Four ornamental urns stand on the lid of a gilt table clock, at the corners of a 73 mm square, and each holds up one jewelled flower. The lid is plywood; an M3 screw comes up through it from below and stands 3.5 mm out of its top face. The flower's stem is a 2 mm wire, straight for its lowest 8 mm, which has to end 15 mm above the lid on the urn's axis. Stem and flower weigh about 10 g, and their weight lies up to 10 mm off that axis. The lid's top edge is 8.7 mm from the axis on the outer side. With twelve clocks a year, that makes 48 urns.

The flower tips the urn with only 0.1 N x 10 mm = 1 N mm, so looks decide the outline, and two holes decide the inside. I turn it from free-cutting brass bar and polish it.

The foot is 11.6 mm across and sits flat on the lid. It is tapped M3, 6 mm deep, so the screw catches seven threads and never bottoms. The bowl swells to 13.5 mm, which keeps it 2 mm inside the edge of the lid. Under its lip runs a groove 0.4 mm wide.

Above the lip a slender cone rises to 21 mm. A hole of 2.05 mm runs down it to 15 mm, and holds 6 mm of the wire, all of it straight. The cone keeps 0.7 mm of wall at its tip. Between the two holes 9 mm of solid metal remains.

The part in CadQuery (millimetres):

```python
"""Urn."""

import cadquery as cq

GAP = 0.05
URN_H = 21
FLOWER_STEM_D = 2
URN_QUIRK = (7.6, 13.3, 0.4)  # the groove under its lip: diameter, height and width
FLOWER_STEM_H = 15

d, low, width = URN_QUIRK
urn = (
    cq.Workplane("XZ")
    .moveTo(0, 0)
    .lineTo(5.8, 0)
    .lineTo(5.8, 1.4)
    .radiusArc((5, 2.2), -0.9)
    .lineTo(3.6, 2.5)
    .radiusArc((3.6, 4.1), 0.85)
    .lineTo(3.9, 4.4)
    .lineTo(3.9, 5.2)
    .radiusArc((6.75, 10.6), -6.6)
    .radiusArc((4.2, low), -2.7)
    .lineTo(d / 2, low)
    .lineTo(d / 2, low + width)
    .lineTo(4.2, low + width)
    .lineTo(4.2, 14.4)
    .lineTo(2.9, 14.6)
    .lineTo(1.7, URN_H)
    .lineTo(0, URN_H)
    .close()
    .revolve(360, (0, 0, 0), (0, 1, 0))
)
urn = urn.cut(cq.Workplane("XY").circle(3 / 2).extrude(6))
urn = urn.cut(
    cq.Workplane("XY")
    .workplane(offset=FLOWER_STEM_H)
    .circle((FLOWER_STEM_D + GAP) / 2)
    .extrude(URN_H)
)

result = urn
```
